- Give a gait trainer's metal foot plate grip on hard indoor floors, and close the sensor pockets in its underside.
- Datum: the point on the ankle axis 14.5 mm inward of the ankle's middle; distances ahead, behind and inward.
- Plate underside: flat, 91 mm below the axis. It runs from 155 mm ahead to 81 behind, and from 21 to 149 mm inward, with rounded corners.
- A tab under the ankle, 56 mm long, continues outward. Four screw heads are sunk in its underside and must stay reachable.
- Two film sensors, 18.3 mm across, lie flush in pockets 73 mm ahead and 34 behind. Their lead groove ends 22.75 mm inward.
- The axis should stand no more than 100 mm above the floor.
- Load: up to 1,000 N at every step.
- The same piece serves left and right feet. 100 a year.

Natural rubber grips dry floors and wears slowly. A flat sheet without tread can be turned over for the other foot, so one laser-cut outline serves both and no mould is needed.

The sheet is 5 mm thick. That puts the ankle axis 96 mm above the floor, and leaves rubber between the sensors and hard grit.

The outline follows the plate's edge, so the metal backs the rubber right up to its edge and no rim is left to peel. Under the ankle it leaves the plate's edge and runs straight, 21 mm inward of the datum. The tab stays bare: its screws can be reached without lifting the sole, and it hangs clear of the floor by the rubber's thickness.

That straight edge still covers the end of the lead groove by 1.75 mm. The sole is bonded on and has no holes, so pockets and groove are closed from below.

The model, in CadQuery:

```python
"""Sole, drawn upside down for the left foot: x runs backward, y outward, and z down from the plate's underside, 91 mm below the datum on the ankle axis."""

import cadquery as cq

ANKLE_HEIGHT = 96
SOLE_TOP = -91
FOOT_EDGES = (-149, -21)  # inner and outer edge of the plate and its sole
# x, y and corner radius, without the tab under the ankle
SOLE_OUTLINE = [(-155, -48, 43), (-108, -36, 6), (-100, FOOT_EDGES[1], 6), (28, FOOT_EDGES[1], 3), (28, -42, 18),
                (81, -49, 37), (81, -126, 39), (-8, -131, 40), (-36, FOOT_EDGES[0], 12), (-102, FOOT_EDGES[0], 30), (-155, -131, 42)]

thickness = ANKLE_HEIGHT + SOLE_TOP

# bonded to the plate's metal all over
tread = cq.Workplane("XY").polyline([p[:2] for p in SOLE_OUTLINE]).close().extrude(thickness)
for x, y, radius in SOLE_OUTLINE:
    tread = tread.edges(cq.selectors.NearestToPointSelector((x, y, thickness / 2))).fillet(radius)

result = tread
```
